- Seals the belt covers on both sides of a robot's wrist against dust and welding fume.
- Each cover is a long oval: two half circles of radius 44, their centres 140 apart.
- Round its edge the cover has a rebate 0.7 deep, which runs inward from the rim to a radius of 37.5. The mating face on the wrist is a flat rim from radius 40.7 to 45, wider at the screw bosses.
- Inside the rebate, the cover's screw bosses seat metal to metal, so the gap is always 0.7.
- The cover is a thin casting with three or four M4 screws, so the seal may push only lightly.
- Splashes of grease are possible; no pressure.
- Reused when a belt is changed. Two per robot, 1,600 a year.

The gap is fixed at 0.7 by the metal seats, so the seal must be soft enough to fill it without lifting the cover between its few screws. Closed-cell nitrile foam, 1 mm thick, is squeezed by 30% and stands grease. Solid rubber would push much harder at that squeeze.

The shape is a plain oval ring, 228 by 88 outside, flush with the cover's rim. The band is 5 wide, from radius 39 to 44. That leaves 1.5 to the step of the rebate, room for the foam to spread without climbing onto the metal seats. The wrist's rim begins only at radius 40.7, so the foam seals over the outer 3.3 of the band, which is enough for dust and splashes without pressure.

All the screws lie inside the ring, so it needs no holes. It is symmetrical, and one piece fits both covers either way up. A steel-rule die cuts it in one stroke, which pays at 1,600 a year.

The part in build123d (millimetres):

```python
"""Wrist gasket."""

from build123d import *

CUT = Mode.SUBTRACT
GASKET = 1
FORK_BACK = -140
GASKET_R = 39
LID_R = 44


def oval(centre, pitch, wide, slant=0):
    with BuildSketch() as sketch:
        with Locations(centre):
            SlotCenterToCenter(pitch, wide, rotation=slant) if pitch else Circle(wide / 2)
    return sketch.sketch


def wrist_oval(radius):
    return oval((FORK_BACK / 2, 0), -FORK_BACK, 2 * radius)


with BuildPart() as gasket:
    with BuildSketch():
        add(wrist_oval(LID_R))
        add(wrist_oval(GASKET_R), mode=CUT)
    extrude(amount=GASKET)

result = gasket.part
```
